Where a robot's forearm turns in its elbow, this part closes the bearing housing. Heights are from the housing's end face, outward positive.

- Housing: cast aluminium, 118 mm outside, bored to 100 mm. Its end face may be tapped.
- In the bore, the outer ring of an 80 × 100 mm ball bearing ends at -8 mm. A peelable shim, nominally 0.5 mm, lies on it. The part must clamp that ring through the shim.
- The shaft is 85 mm in diameter and carries a lip seal of 85 × 95 × 7 mm, which this part holds.
- At +9 mm the shaft steps out to 102 mm and turns past; nothing may touch it.
- To set the axis to zero, a 3 mm gauge hole must line up with one in the shaft's rim at 0°.
- Forearm and payload, 20 kg, may hang from the bearing. Solvent mist outside. 150 a year.

Only 9 mm lies between the housing and the turning step, so the flange is 8 mm thick and everything on it must be sunk. It is turned from 6061-T6 tube, which wastes little on so open a ring and expands with the cast housing.

A spigot of 99.97 mm centres the cap in the 100 mm bore and reaches to -7.5 mm. The shim, peeled to stand 0.05 mm proud, takes the clamping before the flange closes. A shim bought 0.5 mm thick can't do that: the gap is 8 - 7.5 = 0.5 mm, and peeling only thins the shim, so it would lie flush at best and the ring might stay loose. I therefore ask the designer of the bearing and its shim to order it 1 mm thick. At fitting it is peeled to the measured gap plus 0.05 mm, nominally 0.55 mm. As the flange may then stand off the housing by up to 0.05 mm, it is bedded on flange sealant against the solvent mist. The seal's seat is 95 mm wide and 7 mm deep from the outside, with an 88 mm bore behind it as a ledge.

Six M4 screws on a 109 mm circle hold the cap. The hanging forearm pulls with only 20 × 9.81 = 196 N, or 33 N a screw. Their heads are 4 mm high in 4.5 mm counterbores. These come within 0.5 mm of the rim, a thin edge that I accept to leave 3 mm beside the seal. A chamfer of 0.5 mm, as on the cap's other edges, would take all of it at the outer face and leave it knife-sharp, so the rim's chamfers are only 0.2 mm, which leaves 0.3 mm.

The 3 mm gauge hole is drilled into the rim at 0°, midway between two screws.

The model, in FreeCAD:

```python
"""Collar cap."""

import math
import FreeCAD as App
import Part
from FreeCAD import Vector

X, Z = Vector(1, 0, 0), Vector(0, 0, 1)
MARK, MARK_DEPTH = 3, 3  # each axis has a pair of gauge holes, which stand in line at its zero
SLIP = 0.03
COLLAR, COLLAR_END, COLLAR_CAP, COLLAR_CIRCLE = 118, 226, 8, 109
RIM_EDGE = 0.2  # the usual 0.5 would leave a knife edge beside the counterbores
ROLL_BEARINGS = (150, 208)
SHIM = 0.5
CLEARANCE = {4: 4.5}
COUNTERBORE = {4: 8}
BEARINGS = {"6816": (80, 100, 10)}
SEALS = {"roll": (85, 95, 7)}


def ring(circle, count, z, first=0):
    angles = [math.radians(first + 360 * k / count) for k in range(count)]
    return [Vector(circle / 2 * math.cos(a), circle / 2 * math.sin(a), z) for a in angles]


def spun(points):
    corners = [Vector(r, 0, z) for r, z in points]
    face = Part.Face(Part.makePolygon(corners + corners[:1]))
    return face.revolve(Vector(0, 0, 0), Z, 360)


def drilled(places, d, depth, way=Z):
    return [Part.makeCylinder(d / 2, depth, place - way * depth, way) for place in places]


def cleared(places, size, depth, head=0):
    """Clearance holes for that screw, with a counterbore as deep as head."""
    holes = drilled(places, CLEARANCE[size], depth)
    if head:
        holes += drilled(places, COUNTERBORE[size], head)
    return holes


def marked(places, way):
    """The gauge holes by which an axis is set to zero."""
    return drilled([place + way for place in places], MARK, MARK_DEPTH + 1, way)


COLLAR_SCREWS = ring(COLLAR_CIRCLE, 6, COLLAR_CAP, 30)


def make_collar_cap():
    """Z = 0 is the collar's end; the spigot clamps the outer rings through a shim that is peeled from 1 mm to stand 0.05 proud, and the bore takes the lip seal."""
    start = ROLL_BEARINGS[1] + BEARINGS["6816"][2] + SHIM - COLLAR_END
    shaft, seat, width = SEALS["roll"]
    edge = 0.5
    spigot = (BEARINGS["6816"][1] - SLIP) / 2
    rim = COLLAR / 2
    seat_radius, seat_floor = seat / 2, COLLAR_CAP - width
    lip = (shaft + 3) / 2
    recess, recess_end = (shaft + 8) / 2, start + 2

    part = spun([
        (spigot - edge, start),
        (spigot, start + edge),
        (spigot, 0),
        # the flange's rim, with its smaller chamfers
        (rim - RIM_EDGE, 0),
        (rim, RIM_EDGE),
        (rim, COLLAR_CAP - RIM_EDGE),
        (rim - RIM_EDGE, COLLAR_CAP),
        # the seal's seat and the bore
        (seat_radius + edge, COLLAR_CAP),
        (seat_radius, COLLAR_CAP - edge),
        (seat_radius, seat_floor),
        (lip + edge, seat_floor),
        (lip, seat_floor - edge),
        (lip, recess_end + edge),
        (lip + edge, recess_end),
        (recess, recess_end),
        (recess, start + edge),
        (recess + edge, start),
    ])
    holes = cleared(COLLAR_SCREWS, 4, COLLAR_CAP, 4.5)
    holes += marked([Vector(COLLAR / 2, 0, COLLAR_CAP / 2)], X)
    for hole in holes:
        part = part.cut(hole)
    return part


result = make_collar_cap()
Part.show(result)
```
